- Holds cables beside a slotted aluminium profile, so that they hang straight and cannot swing into moving parts.
- Base: the profile's flat face, 30 wide, with a 6.2 mm slot along its middle that takes M5 slot nuts. An M5 × 12 button-head screw is stocked; it may reach at most 9 below the face.
- Cables run parallel to the slot, 13 to one side of its centreline, with their underside 16 off the face.
- At some places two cables lie there, 5 and 6.5 in diameter; at others one of 5.6.
- They are held by a common cable tie, 4.8 wide, and are changed now and then.
- A tug of 50 N along the cable must not break it.
- Indoors, up to 40 °C. 500 a year.

At 500 a year a mould is hard to justify, so I print it in PETG, standing on its foot.

The foot is 26 × 14 mm and 4 thick. With an M5 × 12 screw, 8 mm reach below the face, which nearly fills the nut and stays off the slot's floor. Beside the screw stands a pillar, 10 × 14 mm and 16 high, centred 13 mm from the slot, so the cables lie on its flat top. It begins 8 mm from the screw's axis and leaves room for the 9.5 mm head.

The tie goes through a tunnel, 6 wide and 3 high, with 3 mm of plastic above it. The tunnel's roof is a 6 mm bridge, which prints without support. One size of tie closes round one cable or two.

A 50 N tug on the top bends the pillar's root by 50 × 12 = 600 N·mm. That is 600 / 327 = 1.8 MPa across the layers.

CAD program (CadQuery, mm):

```python
"""Cable holder. A saddle with a tunnel for a cable tie."""

import cadquery as cq

CLEARANCE = {3: 3.4, 4: 4.5, 5: 5.5, 6: 6.6}
HOLDER_H, HOLDER_OFFSET = 16, 13
HOLDER_L, HOLDER_W = HOLDER_OFFSET + 5 + 8, 14
PLATE_T = 4

plate = (
    cq.Workplane("XY")
    .center(HOLDER_OFFSET + 5 - HOLDER_L / 2, 0)
    .rect(HOLDER_L, HOLDER_W)
    .extrude(PLATE_T)
    .edges("|Z")
    .fillet(2)
)

saddle = (
    cq.Workplane("XY")
    .center(HOLDER_OFFSET, 0)
    .rect(10, HOLDER_W)
    .extrude(HOLDER_H)
    .edges("|Z")
    .fillet(2)
)

tunnel = (
    cq.Workplane("XY", origin=(HOLDER_OFFSET, 0, HOLDER_H - 6))
    .box(10, 6, 3, centered=(True, True, False))
)

screw_hole = cq.Workplane("XY").circle(CLEARANCE[5] / 2).extrude(PLATE_T)

holder = plate.union(saddle).cut(tunnel).cut(screw_hole)

result = holder
```
